The wheel that tilts a robot's wrist is also one of the two pivots on which the wrist swings. Build one for each of 800 robots a year.

Datum: the tilting housing's side face, z outward along the pivot.

- Housing: 44 mm bore, 7 mm deep; twelve M12 threads on a 75 mm circle.
- Shaft seal on 100 mm, from z = 3 to 11.
- Angular contact bearing, bore 100 mm, from z = 12 to 32; the wheel must press its inner ring inward for preload.
- Pinion: module 4, 14 teeth, shift +0.3, 116 mm away, toothed from z = 33 to 73.
- Another gear turns past at z = 73. The case leaves a radius of 93 mm.
- Torque: 1,400 N m rated, 2,300 N m peak, over ±120°.
- Gear oil outside the seal; none may reach the housing's screws.

One piece for gear and pivot saves a joint and keeps the teeth true to the bearing. A distance of 116 mm at module 4 calls for 58 teeth in all, so the wheel has 44, with a shift of -0.3. Its 181.6 mm tip circle clears the case.

The teeth are 37 mm wide, ending at z = 71. At 1,400 N m the force is 15.9 kN, and 15,900 / (37 × 4) = 107 MPa, some three times that at the root with the tooth's form. So it is 16MnCr5, hobbed, case-hardened and ground on flanks, hub and spigot.

A 44 mm spigot centres it; the 100 mm hub carries seal and bearing, and a 114 mm shoulder preloads the inner ring. Twelve M12 screws at about 65 kN hold 12 × 65,000 × 0.15 × 0.0375 = 4,400 N m by friction. Their heads lie in a 95 mm recess, 29 mm deep, which a cap closes against the oil.

The part in CadQuery (millimetres):

```python
"""Tilt wheel."""

import math
import cadquery as cq

LEAD_IN = 1
PLAY = 0.06  # comes off the diameter of a spigot or a slip fit
TIGHT = 0.02
CLEAR = {4: 4.5, 5: 5.5, 6: 6.6, 8: 9, 10: 11, 12: 13, 16: 17.5}
PIVOT_BEARING_Y = 97
TILT_Y = 85
WHEEL_5 = (4, 44, -0.3)  # module, teeth, shift
BACKLASH = 0.015  # comes off each ground tooth
PIVOT_BEARING = (100, 140, 20)


def polar(r, angle):
    return r * math.cos(math.radians(angle)), r * math.sin(math.radians(angle))


def tip_r(gear):
    module, teeth, shift = gear
    return module * (teeth / 2 + 1 + shift)


def flank(gear):
    """A 20 degree involute: its base radius, and half the tooth's angle at a radius."""
    module, teeth, shift = gear
    pitch_r, alpha = module * teeth / 2, math.radians(20)
    base, involute = pitch_r * math.cos(alpha), lambda a: math.tan(a) - a
    thick = module * (math.pi / 2 + 2 * shift * math.tan(alpha)) - BACKLASH
    return base, lambda r: math.degrees(thick / 2 / pitch_r + involute(alpha) - involute(math.acos(min(base / r, 1))))


def tooth_gaps(gear, start, end):
    """What the hob and the flank grinder take from a blank; a tooth stands on +x."""
    module, teeth, _ = gear
    (base, half), root, tip = flank(gear), tip_r(gear) - 2.25 * module, tip_r(gear)
    blend = 0.38 * module
    foot = max(base, root + blend)
    corner = [(root + blend * up, half(foot) + math.degrees(blend * out / root)) for up, out in ((1, 0), (0.29, 0.29), (0, 1))]
    radii = [foot + share * (tip + 0.05 - foot) for share in (0, 0.1, 0.3, 0.62, 1)]
    step = 360 / teeth

    gaps = cq.Workplane("XY", origin=(0, 0, start)).circle(tip + 2).moveTo(*polar(foot, -half(foot)))
    for k in range(teeth):
        rising, falling = ([polar(r, k * step + side * half(r)) for r in radii] for side in (-1, 1))
        near = [polar(r, k * step + turn) for r, turn in corner]
        far = [polar(r, (k + 1) * step - turn) for r, turn in corner[::-1]]
        gaps = (
            gaps.threePointArc(rising[1], rising[2])
            .threePointArc(rising[3], rising[4])
            .lineTo(*falling[4])
            .threePointArc(falling[3], falling[2])
            .threePointArc(falling[1], falling[0])
            .threePointArc(near[1], near[2])
            .lineTo(*far[0])
            .threePointArc(far[1], far[2])
        )
    return gaps.close().extrude(end - start)


HUB_L = PIVOT_BEARING_Y + PIVOT_BEARING[2] - TILT_Y  # from the housing's face to the shoulder that presses the bearing's inner ring inward
PIVOT_R = (PIVOT_BEARING[0] + TIGHT) / 2
WHEEL_5_TEETH = (HUB_L + 2, 71)
WHEEL_5_FLOOR = 42
WHEEL_5_BORE_R = 95 / 2
WHEEL_5_PROFILE = [
    (0, -6),
    (21, -6),
    (22 - PLAY / 2, -5),
    (22 - PLAY / 2, 0),
    (49, 0),
    (PIVOT_R, 2),
    (PIVOT_R, HUB_L),
    (57, HUB_L),
    (57, WHEEL_5_TEETH[0]),
    *((tip_r(WHEEL_5), z) for z in WHEEL_5_TEETH),
    (WHEEL_5_BORE_R + LEAD_IN, WHEEL_5_TEETH[1]),
    (WHEEL_5_BORE_R, WHEEL_5_TEETH[1] - LEAD_IN),
    (WHEEL_5_BORE_R, WHEEL_5_FLOOR),
    (0, WHEEL_5_FLOOR),
]

blank = cq.Workplane("XZ").polyline(WHEEL_5_PROFILE).close().revolve(360, (0, 0, 0), (0, 1, 0))

holes = (
    cq.Workplane("XY", origin=(0, 0, WHEEL_5_FLOOR))
    .polarArray(37.5, 15, 360, 12)
    .circle(CLEAR[12] / 2)
    .extrude(-(WHEEL_5_FLOOR + 1))
)

result = blank.cut(holes).cut(tooth_gaps(WHEEL_5, *WHEEL_5_TEETH))
```
